A delivery robot's two drive wheels sit on rockers, one at each side, which tilt about a common level axis. Design what they tilt on.

Measured along that axis from the robot's middle:
- Two fixed pedestals, each 20 mm thick and centred at 106 mm left and right, have 16 mm reamed bores. An M5 set screw from above enters each bore.
- Outside each pedestal runs a rocker on two flanged bronze bushes of 16 mm bore. The outermost flange face lies at 150 mm.
- The rockers tilt 8 degrees each way and must be kept from sliding off, with a few tenths of a millimetre of end float.
- Worst load: the whole loaded robot, 650 N, on one rocker. Its drive wheel at 180 mm takes 73% of that and its caster at 70 mm the rest, so the load acts at 150 mm.
- Wet floors and mop water are normal.
- Pedestals and rockers are threaded on from the ends.
- 2,000 a year.

One straight shaft through both pedestals keeps the two rockers on the same axis, which two stub pins would leave to the pedestals' alignment.

The bores set the diameter. I grind it to 15.95 mm, so it slides through pedestals and bushes with 0.05 mm of play. Strength is no issue: 650 N acts 34 mm outside the pedestal's face, and 650 x 34 / 398 mm³ = 56 MPa, against a yield strength of about 200 MPa.

The length is 300.4 mm, so each end stands 0.2 mm proud of the outer flange. A washer screwed against the end then holds the rocker and still leaves it free. For that, each end has an M6 thread 16 mm deep. Half-millimetre chamfers lead the bushes on.

Stainless 303 turns and taps easily and needs no plating, which would alter the ground fit. The bar is faced, chamfered and tapped on the lathe, then ground over its full length. It has no shoulders or grooves, so it goes in either way round.

CAD program (build123d, mm):

```python
"""Rocker shaft. It stands along z on its left end; the robot's middle lies at half its length."""

from math import cos, radians, sin
from build123d import *

ROCKER_X = 133
CARRIER = (30, 35)  # flat bar
JOURNAL_D, JOURNAL_PLAY, END_FLOAT = 16, 0.05, 0.2
BUSH_FLANGE = (24, 2)
JOURNAL_END = ROCKER_X + CARRIER[0] / 2 + BUSH_FLANGE[1] + END_FLOAT
POST_TAP = 16
EDGE = 0.5  # lead-in chamfer
BOTTOM = (Align.CENTER, Align.CENTER, Align.MIN)


def polar(r, bearing):
    return r * sin(radians(bearing)), -r * cos(radians(bearing))


def swept(section, start=0, end=360, rounds=()):
    """A polygon of (radius, height) turned from one bearing to another. rounds: its rounded corners, each with its radius."""
    way = Vector(*polar(1, start))
    with BuildPart() as body:
        with BuildSketch(Plane((0, 0, 0), way, way.cross(Vector(0, 0, 1)))) as outline:
            with BuildLine():
                Polyline(*section, close=True)
            make_face()
            for corner, radius in rounds:
                fillet(outline.vertices().sort_by_distance(corner)[0], radius)
        revolve(axis=Axis.Z, revolution_arc=end - start)
    return body.part


CORE = {3: 2.5, 4: 3.3, 5: 4.2, 6: 5}  # tap drills
RUN_OUT = 3


def tapped(place, thread, depth):
    """A blind thread, with the drilled hole below it."""
    core = CORE[thread] / 2
    return swept([(0, 0), (thread / 2, 0), (thread / 2, -depth), (core, -depth), (core, -depth - RUN_OUT), (0, -depth - RUN_OUT - 0.6 * core)]).moved(place)


diameter = JOURNAL_D - JOURNAL_PLAY
length = 2 * JOURNAL_END
thread = 6
depth = POST_TAP

with BuildPart() as bar:
    Cylinder(diameter / 2, length, align=BOTTOM)
    chamfer(bar.edges().filter_by(GeomType.CIRCLE), EDGE)
    add([tapped(at, thread, depth) for at in (Pos(0, 0, length), Rot(180, 0, 0))], mode=Mode.SUBTRACT)

result = bar.part
```
